- Holds a small gearmotor on a steel base plate, its shaft level and in line with a feed shaft.
- Motor: 37 mm diameter, 59 mm long, about 200 g. Mounting face with a 12 mm pilot, 3 mm long, and three M3 threads on a 31 mm circle, one of them straight above the shaft.
- Shaft axis: 34 mm above the plate.
- Plate: two M4 threads, 23 mm to each side of the axis, 16 mm behind the mounting face, that is under the motor.
- In front, a 20 mm coupling ends 9 mm from the mounting face. It accepts 1.5 mm of offset.
- Motor torque up to 0.9 N m.
- The motor must come off with hand tools; dry indoor use.
- Yearly need: 3,000.

An angle in 2 mm sheet steel does this with one bend. It is laser-cut, since 3,000 a year do not repay a die, and zinc-plated.

The foot turns back under the motor, because the plate's threads lie there. At 23 mm from the axis the screws stand outside the motor's 18.5 mm radius, so a driver reaches them from above with the motor in place. The motor's torque loads them with only 0.9 / 0.046 = 20 N.

The upright is 55 mm wide at the foot and narrows to its top, 22 mm above the axis, which leaves nearly 5 mm of steel over the upper motor screw. A 12.2 mm hole centres the pilot. The coupling's tolerance for offset means the bend needs no more than ordinary accuracy. Sheet and low screw heads together take under 4 mm of the 9 mm in front, so nothing touches the coupling.

The model, in CadQuery:

```python
"""Motor bracket. x runs along the shaft, from the coupling toward the motor. The plate's top lies at z = 70, the shaft's axis at y = 0 and z = 104, and the motor's mounting face at x = 309."""

import cadquery as cq

SHEET = 2
CLEAR = {2: 2.4, 3: 3.4, 4: 4.5, 5: 5.5}
PLATE_TOP = 70
SCREW_Z = 104
FEED_MOTOR_X = 309
GEARMOTOR_PCD = 31
BRACKET_SCREWS = [(325, -23), (325, 23)]


def bent_strip(x, end, top, t, r):
    """The section of an upright sheet of thickness t, bent toward +x at the plate with inside radius r."""
    z = PLATE_TOP
    return (
        cq.Workplane("XZ")
        .moveTo(x, top)
        .lineTo(x, z + t + r)
        .tangentArcPoint((x + t + r, z), relative=False)
        .lineTo(end, z)
        .lineTo(end, z + t)
        .lineTo(x + t + r, z + t)
        .tangentArcPoint((x + t, z + t + r), relative=False)
        .lineTo(x + t, top)
        .close()
    )


x, half = FEED_MOTOR_X - SHEET, BRACKET_SCREWS[1][1] + 4.5

outline = (
    cq.Workplane("YZ", origin=(x, 0, 0))
    .polyline([
        (half, PLATE_TOP),
        (half, PLATE_TOP + 14),
        (16, SCREW_Z + 22),
        (-16, SCREW_Z + 22),
        (-half, PLATE_TOP + 14),
        (-half, PLATE_TOP),
    ])
    .close()
    .extrude(40)
    .edges("|X").edges(">>Z[1]").fillet(10)
    .edges("|X").edges(">Z").fillet(14)
)

bracket = (
    bent_strip(x, BRACKET_SCREWS[0][0] + 8, SCREW_Z + 30, SHEET, SHEET)
    .extrude(half, both=True)
    .intersect(outline)
)

motor_face = cq.Workplane("YZ", origin=(x, 0, SCREW_Z))
bracket = (
    bracket
    .copyWorkplane(motor_face)
    .circle(12.2 / 2)
    .cutBlind(SHEET)
    .copyWorkplane(motor_face)
    .polarArray(GEARMOTOR_PCD / 2, 90, 360, 3)
    .circle(CLEAR[3] / 2)
    .cutBlind(SHEET)
    .copyWorkplane(cq.Workplane("XY", origin=(0, 0, PLATE_TOP)))
    .pushPoints(BRACKET_SCREWS)
    .circle(CLEAR[4] / 2)
    .cutBlind(SHEET)
)

result = bracket
```
